On the rear face of a small stator, this part guides and insulates the ends of eight coils and carries a terminal board 4.3 mm above that face; 3,000 are needed a year. The stator has eight 1 mm wide poles with 0.05 mm of coating, coils that begin 4.5 mm from the axis and build up 1.2 mm, a 0.5 mm winding needle passing midway between poles, and 0.7 mm locating holes at (2.3, 6.35) and (−2.3, −6.35) mm. Around it stand four cap posts, 13 mm apart across the diagonals, with a 7.1 mm window in each side of the 14 mm square; a 7.8 mm hub passes through the middle, a cover's tabs rest 4.1 mm above the stator face, and pairs of 1.2 mm leads, stacked two high under the board's level, leave through the −x window.

The posts and the hub leave a ring-shaped room, so the body is an eight-sided ring, 12.7 mm across flats, with 0.15 mm to each post. It is moulded in PA6, which insulates, and parted at the stator face, with walls of about 0.6 mm and 0.5° draft.

Each pole gets a spoke 1.2 mm wide and 0.5 mm high. Its edges are rounded by 0.3 mm, so the wire bends over nylon and stays clear of the steel edge. A cheek 1.7 mm high holds the coil back from the bore, and neighbouring cheeks leave a 0.6 mm lane for the needle.

Tabs 5.7 mm wide fill most of each window and stop at 4.1 mm for the cover. The ring stands 0.2 mm higher and carries the board. Toward −x both drop to 1.9 mm, which leaves 2.4 mm for two leads. Two 0.6 mm pegs, 0.8 mm long, locate it for winding.

CAD program (build123d, mm):

```python
"""Rear former."""

from math import cos, radians, sin
from build123d import *

FRAME = 14
POLES = 8
POLE_W = 1
HALF_POLE = 180 / POLES
BORE = 7.7
SHOE_BACK = 4.45
SLOT_THROAT = 0.7
PEGS = [(2.3, 6.35), (-2.3, -6.35)]
COAT = 0.05
POCKET = 13  # between opposite posts: room for the coil formers
WALL, DRAFT, INSIDE_R = 0.6, 0.5, 0.25
PLAY = 0.3  # across a moulding in its room
FORMER, FORMER_BORE = POCKET - PLAY, BORE + PLAY
SPOKE_W, SPOKE_H, SPOKE_EDGE = POLE_W + 4 * COAT, 0.5, 0.3  # the wire bends over the spoke, clear of the pole's edge
PEG_D, PEG_L = 0.6, 0.8
COIL_BUILD = 1.2
NEEDLE_LANE = SLOT_THROAT - 2 * COAT  # stays free between the coated shoes, the cheeks and the finished coils
COIL_AT = SHOE_BACK + COAT
CHEEK_H = SPOKE_H + COIL_BUILD
REAR_TAB, REAR_FORMER_H = 5.7, 4.1
LEAD_D = 1.2
BOARD_RISE = 0.2
LEAD_SIDE = 135  # board and rear former are open beyond this angle, each way
SILL = REAR_FORMER_H + BOARD_RISE - 2 * LEAD_D  # the leads lie on it, 0.2 above the coils
DOWN = (Align.CENTER, Align.CENTER, Align.MAX)


def polar(r, angle):
    return r * cos(radians(angle)), r * sin(radians(angle))


def octagon(flats):
    with BuildSketch() as outline:
        RegularPolygon(flats / 2, POLES, major_radius=False, rotation=HALF_POLE)
    return outline.sketch


def beside_lane(along, lane):
    """How far from a pole's centre line one comes, at a distance along it, before a lane in the middle of the slot begins."""
    c, s = polar(1, HALF_POLE)
    return (along * s - lane / 2) / c


def both_sides(points):
    return [(x, -y) for x, y in points] + points[::-1]


def former_blank(height, tab, across, pegs):
    """An eight-sided ring with a tab for each window, and a spoke and a cheek for each pole; z = 0 lies on the stack."""
    with BuildPart() as pole:
        with BuildSketch():
            Polygon(*both_sides([(r, beside_lane(r, NEEDLE_LANE)) for r in (COIL_AT / 2, COIL_AT)]), align=None)
            Circle(FORMER_BORE / 2, mode=Mode.SUBTRACT)
        extrude(amount=CHEEK_H)
        with BuildSketch(Plane.YZ.offset(SHOE_BACK)) as spoke:
            Rectangle(SPOKE_W, SPOKE_H, align=(Align.CENTER, Align.MIN))
            fillet(spoke.vertices().group_by(Axis.Y)[-1], SPOKE_EDGE)
        extrude(amount=(FORMER - WALL) / 2 - SHOE_BACK)
    with BuildPart() as former:
        with BuildSketch() as outline:
            add(octagon(FORMER))
            Rectangle(tab, across)
            Rectangle(across, tab)
            fillet(outline.vertices().sort_by_distance((0, 0, 0))[:8], INSIDE_R)
        extrude(amount=height)
        draft(former.faces().filter_by(Plane.XY, reverse=True), Plane.XY, DRAFT)
        with BuildSketch(Plane.XY.offset(height)):
            add(octagon(FORMER - 2 * WALL))
        extrude(amount=-height, taper=DRAFT, mode=Mode.SUBTRACT)
        with PolarLocations(0, POLES):
            add(pole.part)
        with Locations(*pegs):
            Cylinder(PEG_D / 2, PEG_L, align=DOWN)
        chamfer(former.edges().group_by(Axis.Z)[0], PEG_D / 6)
    return former.part


def lead_side():
    """The quarter of the motor through which the leads leave."""
    with BuildSketch() as quarter:
        Rectangle(FRAME, FRAME, rotation=LEAD_SIDE, align=Align.MIN)
    return quarter.sketch


with BuildPart() as former:
    add(former_blank(REAR_FORMER_H + BOARD_RISE, REAR_TAB, FRAME, PEGS))
    with BuildSketch(Plane.XY.offset(REAR_FORMER_H)):  # the ring stands above the tabs: it carries the board and centres the cover
        Rectangle(FRAME, FRAME)
        Rectangle(FORMER, FORMER, mode=Mode.SUBTRACT)
    extrude(amount=BOARD_RISE, mode=Mode.SUBTRACT)
    with BuildSketch(Plane.XY.offset(SILL)):
        add(lead_side())
    extrude(amount=REAR_FORMER_H, mode=Mode.SUBTRACT)

result = former.part
```
